Where a horizontal hitch arm meets an upright sleeve, the corner needs stiffening. The arm's top is flat and 50.8 mm wide. The sleeve's back rises 152 mm above it at 90° and is also 50.8 mm wide. The stiffener stands on the middle plane of both and is welded to them.

A user pulling on the tool above tips the sleeve away from the arm, so this corner is pulled open with up to 380 N·m: 500 N, 0.76 m above the arm's middle, before any margin. It works outdoors in mud and road salt. Make 400 a year.

A flat triangle does this job: it ties the two faces together in its own plane, where plate is stiffest. I use 6 mm mild steel S235, laser cut, tumbled to take off the burrs, welded, then powder coated with its neighbours.

Both legs are 127 mm, which leaves 25 mm of the sleeve free above it. The welded joint on the sleeve grows from the arm's 50.8 mm to about 178 mm tall. Even if the plate's upright edge took the whole 380 N·m alone, the stress would be 380,000 / (6 × 127² / 6) = about 24 MPa, a tenth of the steel's 235 MPa yield.

The inner corner is left square. The bead between arm and sleeve must therefore be left out or dressed flush where the plate sits.

The part in CadQuery (millimetres):

```python
"""Gusset, drawn lying flat. The origin is at the inner corner; +Y runs up the sleeve and -X along the arm."""

import cadquery as cq

PLATE_T, GUSSET_LEG = 6, 127  # thickness, and the length of both legs

result = (
    cq.Workplane("XY")
    .polyline([(0, 0), (0, GUSSET_LEG), (-GUSSET_LEG, 0)])
    .close()
    .extrude(PLATE_T)
)
```
